- Joins the cast base of a floor-mounted robot arm to its anchors; 200 a year.
- All positions count from the base's vertical axis, with 0° pointing forward.
- Base above: flat sole of Ø360 outside, with a Ø303.8 spigot reaching 4 mm below it. It has twelve M10 threads, 18 mm deep, on Ø330, the first at 15°, and a hole for a 6 mm dowel on the same circle at 0°.
- Floor below: eight M16 anchors on Ø398, 11° to each side of the four diagonals, and two 12 mm dowels on that circle at ±90°. Anchor washers are Ø30.
- The underside must lie flat on the floor.
- Room: a 550 mm square.
- Worst loads, when an axis hits its stop: 6 kN m of tilting, or 6.8 kN m about the vertical axis.
- Factory hall with dust and drips.

The foot spreads a tilting load from twelve threads to eight anchors, so a flat steel ring does the job. It is laser-cut from 25 mm S235 plate, then turned, with both faces brought flat to 20 mm, and drilled.

- **Outline:** Ø440. The 6 mm top chamfer leaves the face flat to radius 214, just where the anchor washers end (199 + 15).
- **Centre:** a Ø300 opening saves about 11 kg. A Ø304 recess, 6 deep, centres the spigot and leaves 2 mm below it.
- **Base screws:** they enter from below in countersinks and sit 0.5 under the face, so the foot lies flat. M10 × 35 screws leave 15.5 mm in the base.
- **Loads:** tilting pulls each anchor with 2 × 6,000 / (8 × 0.199) = 7.5 kN. Twisting asks 6,800 / 0.165 / 12 = 3.4 kN of friction per base screw, or 29 kN of preload at a friction of 0.12, which calls for class 10.9.
- **Dowel:** its hole is reamed slightly tight, so the pin stays in the foot.

The part in FreeCAD (millimetres):

```python
"""Foot."""

import math

import FreeCAD as App
import Part
from FreeCAD import Vector

DOWEL_D = 6
DOWEL_FIT = 0.02
CLEARANCE = {3: 3.4, 4: 4.5, 5: 5.5, 6: 6.6, 8: 9, 10: 11, 12: 13.5}
SUNK_HEAD = {10: (22.4, 6.2, 6)}  # ISO 10642: across, high, key
FOOT_D, FOOT_H, FOOT_CHAMFER = 440, 20, 6
FOOT_OPENING, FOOT_BORE, FOOT_RECESS = 300, 304, 6
ANCHOR_PCD, ANCHOR_D, ANCHOR_PAIR, FLOOR_DOWEL_D = 398, 18, 11, 12  # M16 anchors in four pairs
FOOT_PCD, FOOT_SCREWS, FOOT_SCREW, FOOT_SINK = 330, 12, 10, 0.5


def circle_of(pcd, count, first=0.0):
    """Seats on a pitch circle about z."""
    angles = [math.radians(first + k * 360 / count) for k in range(count)]
    return [Vector(pcd / 2 * math.cos(a), pcd / 2 * math.sin(a), 0) for a in angles]


def half_section(*corners):
    """A turned half section through (diameter, z)."""
    points = [Vector(d / 2, 0, z) for d, z in corners]
    return Part.Face(Part.makePolygon(points + points[:1]))


def holes(seats, d, depth):
    return [Part.makeCylinder(d / 2, depth, seat) for seat in seats]


FOOT_SEATS = circle_of(FOOT_PCD, FOOT_SCREWS, 15)
ANCHOR_SEATS = [seat for side in (-1, 1) for seat in circle_of(ANCHOR_PCD, 4, 45 + side * ANCHOR_PAIR)]
FOOT_DOWEL = Vector(FOOT_PCD / 2, 0, 0)

foot = half_section(
    (FOOT_OPENING, 0),
    (FOOT_D, 0),
    (FOOT_D, FOOT_H - FOOT_CHAMFER),
    (FOOT_D - 2 * FOOT_CHAMFER, FOOT_H),
    (FOOT_BORE + 2, FOOT_H),
    (FOOT_BORE, FOOT_H - 1),
    (FOOT_BORE, FOOT_H - FOOT_RECESS),
    (FOOT_OPENING, FOOT_H - FOOT_RECESS),
).revolve(Vector(0, 0, 0), Vector(0, 0, 1), 360)

foot = foot.cut(
    holes(ANCHOR_SEATS, ANCHOR_D, FOOT_H)
    + holes(circle_of(ANCHOR_PCD, 2, 90), FLOOR_DOWEL_D, FOOT_H)
    + holes(FOOT_SEATS, CLEARANCE[FOOT_SCREW], FOOT_H)
    + holes([FOOT_DOWEL], DOWEL_D - DOWEL_FIT, FOOT_H)
)

# 90 degree countersinks in the underside
sink = SUNK_HEAD[FOOT_SCREW][0] / 2 + FOOT_SINK
foot = foot.cut([Part.makeCone(sink, 0, sink, seat) for seat in FOOT_SEATS])

result = foot
Part.show(result)
```
